- The cross of a small cardan joint, which rocks on pins along two axes square to each other.
- Datum: the point where both pin axes meet.
- First axis: a hardened 2 mm m6 pin passes right through. It is held by two plates whose inner faces are 4.5 mm apart.
- Second axis: two 2 mm m6 pins enter from opposite sides to 1.05 mm from the datum. They are held by fork ears 4.5 mm apart.
- Along the shaft, the fork's floor is 3.1 mm from the datum.
- It rocks up to 24.3° each way, and 12.8° at full speed of 41,000 rpm.
- Torque up to 0.015 N m.
- Oil can be added every ten flights but is partly thrown out; 800 a year.

The block is the bearing, so the material decides its life. On the short pins the torque gives 0.015 N m / 3.3 mm = 4.5 N on 2 × 0.8 mm, or 2.8 MPa. The average sliding speed is about 0.6 m/s, which makes 1.7 MPa m/s. Oil-filled sintered bronze bears about 1.8, and graphite in it helps when oil is lost. Life still needs a bench run.

The block is 4.4 mm square, which leaves 0.05 mm beside ears and plates, so these faces also guide it. It is 3.6 mm long. When it rocks, its corner reaches 2.5 mm toward the fork's floor at 3.1 mm.

Sintered bronze is sold as round bar and plate, not as 4.4 mm square bar, so the four running faces are milled to size, and the block is then sawn to length. Mill and reamer must be sharp, or they smear the pores shut, and the finished blocks are filled with oil again under vacuum. Both holes are reamed in one jig, 0.03 mm over the pins, so their axes meet. Small chamfers of 0.15 mm lead the pins in.

The part in CadQuery (millimetres):

```python
"""Cross block."""

import cadquery as cq

EAR_R = 1.8
BLOCK = 4.4  # sintered bronze with graphite, oil-filled (SINT-A51), which rocks on three hardened pins
PIN_D = 2
PIN_RUN = 0.03
PIN_LEAD_IN = 0.15

block = (
    cq.Workplane("XY")
    .box(BLOCK, 2 * EAR_R, BLOCK)
    .faces(">Z")
    .workplane(centerOption="CenterOfMass")
    .hole(PIN_D + PIN_RUN)
    .faces(">X")
    .workplane(centerOption="CenterOfMass")
    .hole(PIN_D + PIN_RUN)
    .edges("%CIRCLE")
    .chamfer(PIN_LEAD_IN)
)

result = block
```
